Where cables leave a robot's turret for its upper arm, they lie in a cast trough that is open at the side. The part closes that side and anchors two 28 mm conduits, one inside the trough and one outside, so that the shoulder's motion doesn't tug at the cables behind. From the trough's lower rear corner, M6 threads lie at (8, 20), (8, 48), (156, 20) and (156, 88) mm, and the shoulder's axis at (214, 240). The trough is 164 mm long; over it, the arm sweeps above 150 mm height. The inner conduit's clamp has two M6 screws 40 mm apart, and the outer one's clip has one. The shoulder turns from -85° to 150°. Expect spatter; 600 a year.

A conduit lasts longest when it leaves its anchor in the plane in which the joint bends it. So both anchors sit on this upright plate, which is parallel to that plane, and both point up and forward towards the shoulder: the clamp leans 42° from upright and the clip 38°.

The clamp's middle is at (98, 82) mm and the clip's screw at (68, 54), on opposite faces, so the conduits don't meet.

The plate is flat, laser-cut from 6 mm S235. That thickness gives each M6 screw of clamp and clip six turns of thread, and no nuts are needed inside the trough. Four clearance holes match the trough's threads. The outline follows the 164 mm length. It rises to 125 mm at the rear and 100 mm in front, below the arm's sweep.

CAD program (FreeCAD, mm):

```python
"""Trough plate.

x runs forward and z up. The trough's lower rear corner, from which the brief measures, lies at x = -44, z = 190, and its open side at y = -200.
"""

import math
import FreeCAD as App
import Part
from FreeCAD import Vector

CLEARANCE = {3: 3.4, 4: 4.5, 5: 5.5, 6: 6.6, 8: 9, 10: 11, 12: 13.5, 16: 18}


def polar(radius, angle, at=(0, 0)):
    return at[0] + radius * math.cos(math.radians(angle)), at[1] + radius * math.sin(math.radians(angle))


def prism(corners, start, end):
    """Extrudes an outline through corners (x, z, radius) along y."""
    points = [Vector(x, start, z) for x, z, _ in corners]
    face = Part.Face(Part.makePolygon(points + points[:1]))
    solid = face.extrude(Vector(0, end - start, 0))
    for x, z, radius in corners:
        middle = Vector(x, (start + end) / 2, z)
        edges = [e for e in solid.Edges if e.CenterOfMass.distanceToPoint(middle) < 1e-4]
        solid = solid.makeFillet(radius, edges)
    return solid


def drill(solid, points, d):
    """Drills holes through the plate at points (x, z)."""
    tools = [Part.makeCylinder(d / 2, BRACKET_T + 2, Vector(x, TROUGH_Y - BRACKET_T - 1, z), Vector(0, 1, 0))
             for x, z in points]
    return solid.cut(tools)


def clamp_screws(at, tilt):
    """Where a clamp's screws lie in a wall, when its conduit leans by `tilt` from the wall's second axis toward its first."""
    return tuple(polar(x, -tilt, at) for x in CLAMP_HOLES)


CLAMP_HOLES = (-20, 20)
TROUGH_Y = -200
TROUGH_X = (-44, 120)
TROUGH_Z = (190, 248, 290)
BRACKET_T = 6
TROUGH_PLATE = [(TROUGH_X[0], TROUGH_Z[0] + 2, 8), (TROUGH_X[1], TROUGH_Z[0] + 2, 8), (TROUGH_X[1], TROUGH_Z[2], 6), (52, TROUGH_Z[2], 20), (0, 315, 12),
                (TROUGH_X[0], 315, 12)]
TROUGH_HOLES = ((-36, 210), (-36, 238), (112, 210), (112, 278))
TROUGH_CLAMP_AT = (54, 272)
TROUGH_CLAMP_TILT = 42
WELD_CLIP_AT = (24, 244)
TROUGH_CLIP_TAPS = (WELD_CLIP_AT, *clamp_screws(TROUGH_CLAMP_AT, TROUGH_CLAMP_TILT))

plate = prism(TROUGH_PLATE, TROUGH_Y, TROUGH_Y - BRACKET_T)
plate = drill(plate, TROUGH_HOLES, CLEARANCE[6])
plate = drill(plate, TROUGH_CLIP_TAPS, 6)

result = plate
Part.show(result)
```
